- This part joins a robot's drive wheel to its belt pulley and turns on a fixed axle. 3,000 are needed a year.
- Datum: the plane where the wheel's 3 mm web bears. All distances run inward from it.
- Wheel: centred by a 54.2 mm ring, 4 mm deep; four M4 screws on a 44 mm circle; a 22 mm hole in its web.
- Bearings: two 6001 (28 mm outside, 8 mm wide), from 0 to 16 mm.
- Axle: 16 mm in diameter behind the bearings.
- Seal: 24 mm outside, 4 mm wide, from 35.8 to 39.8 mm.
- Pulley: 30 mm bore, 13 mm wide, from 26.8 to 39.8 mm, held by an M4 set screw.
- The arm's fixed face is at 42 mm.
- Peak torque 4 N·m, peak belt pull 170 N, wheel load 245 N. Wet floors.

Everything here is round about one axis, and the wheel should run true to its bearings. I turn the hub from 55 mm aluminium bar and cut the wheel's face and the bearing seat in one set-up.

The outside steps down from a 54 mm flange, 7 mm thick and tapped for the four M4 screws, to a 36 mm body and a 29.97 mm seat for the pulley. The body's shoulder stops the pulley. The hub ends at 39.8 mm, 2.2 mm short of the arm.

Inside, a 28.04 mm seat leaves room for adhesive round both bearings. The 21 mm bore behind it forms their shoulder and clears the axle by 2.5 mm. The wheel's web, with its 22 mm hole, shuts the bearings in. The seal has its own 24 mm seat.

The belt pulls well inside the bearings, so at peak it loads the inner one with 170 × 29.3 / 8 = 620 N, and the wheel adds under 50 N. That is within a 6001's static rating of over 2 kN.

The model, in build123d:

```python
"""Hub. Here z = 0 is the pulley end and z runs toward the wheel, whose web bears at z = 39.8: the brief's datum."""

from build123d import *

PULLEY_X = 118.2
PULLEY_W = 13
HUB_FACE = 158
HUB_FLANGE = 54
HUB_PCD = 44
CLEAR = {2.2: 2.4, 3: 3.4, 3.5: 3.9, 4: 4.5, 5: 5.5, 6: 6.6, 8: 8.5}
PITCH = {2: 0.4, 3: 0.5, 4: 0.7, 5: 0.8, 6: 1, 8: 1.25, 12: 1, 16: 1}  # M12 and M16 are fine
X, Y, Z = Vector(1, 0, 0), Vector(0, 1, 0), Vector(0, 0, 1)
BASED = (Align.CENTER, Align.CENTER, Align.MIN)
CUT = Mode.SUBTRACT


def at(point, axis=Z, across=None):
    """A place at the point whose z runs along the axis, and whose x runs across."""
    return Plane(origin=point, z_dir=axis, x_dir=across if across is not None else Y if abs(Vector(axis).X) > 0.99 else X).location


def pin(d, length, mode=Mode.ADD):
    """A round pin or hole that stands on the current places."""
    Cylinder(d / 2, length, align=BASED, mode=mode)


def outline(points):
    """A sketch through corners (u, v) or (u, v, fillet radius)."""
    flat = [p[:2] for p in points]
    area = sum(a[0] * b[1] - b[0] * a[1] for a, b in zip(flat, flat[1:] + flat[:1]))
    with BuildSketch() as sketch:
        Polygon(*(flat if area > 0 else flat[::-1]), align=None)
        for u, v, radius in (p for p in points if len(p) > 2):
            fillet(sketch.vertices().sort_by_distance((u, v, 0))[0], radius)
    return sketch.sketch


def spun(points, mode=Mode.ADD):
    """Revolves corners (r, z) or (r, z, fillet radius) about z."""
    revolve(Plane.XZ * outline(points), Axis.Z, mode=mode)


def stepped(steps, start=0, inside=False, edge=0.5):
    """Corners (r, z) of a shaft or bore of steps (diameter, length), with its outer edges chamfered."""
    points, z, way = [], start, -1 if inside else 1
    for k, (d, length) in enumerate(steps):
        drops = [way * (d - steps[n][0]) / 2 if 0 <= n < len(steps) else 2 * edge for n in (k - 1, k + 1)]
        first, last = [min(edge, max(drop, 0) / 2, length / 4) * (not is_groove(steps, n) or inside) for drop, n in zip(drops, (k - 1, k + 1))]
        points += [(d / 2 - way * first, z), (d / 2, z + first), (d / 2, z + length - last), (d / 2 - way * last, z + length)]
        z += length
    return list(dict.fromkeys(points))


def is_groove(steps, k):
    return 0 < k < len(steps) - 1 and steps[k][0] < min(steps[k - 1][0], steps[k + 1][0])


def turned(steps, bore=(), taps=(None, None)):
    """A turned piece along z from 0; taps: thread, depth and, if it has one, the depth of a clear mouth, in its first and its last end."""
    length = sum(step[1] for step in steps)
    with BuildPart() as piece:
        spun(stepped(steps) + (stepped(bore, inside=True)[::-1] if bore else [(0, length), (0, 0)]))
        for tap, place in zip(taps, (Location(), at((0, 0, length), -Z))):
            if tap:
                size, depth, *mouth = tap
                core, end = (size - PITCH[size]) / 2, depth + 3 * PITCH[size]
                revolve(place * (Plane.XZ * outline([(0, 0), (size / 2, 0), (size / 2, depth), (core, depth), (core, end), (0, end + 0.6 * core)])), Axis.Z, mode=CUT)
                for deep in mouth:
                    revolve(place * (Plane.XZ * outline([(0, 0), (CLEAR[size] / 2, 0), (CLEAR[size] / 2, deep), (0, deep + 0.3 * CLEAR[size])])), Axis.Z, mode=CUT)
    return piece.part


def bolt_circle(diameter, centre=(0, 0), start=45, count=4):
    return [Vector(centre) + Vector(diameter / 2, 0).rotate(Axis.Z, start + 360 * k / count) for k in range(count)]


HUB_L = HUB_FACE - PULLEY_X
HUB = dict(steps=[(29.97, PULLEY_W), (36, HUB_L - PULLEY_W - 7), (HUB_FLANGE, 7)], bore=[(24, 4), (21, HUB_L - 20), (28.04, 16)])  # seal 16 x 24; 6001 bearings, bonded and shut in by the wheel

with BuildPart() as hub:
    add(turned(**HUB))
    with Locations(*bolt_circle(HUB_PCD, (0, 0, HUB_L - 7))):
        pin(4, 7, CUT)

result = hub.part
```
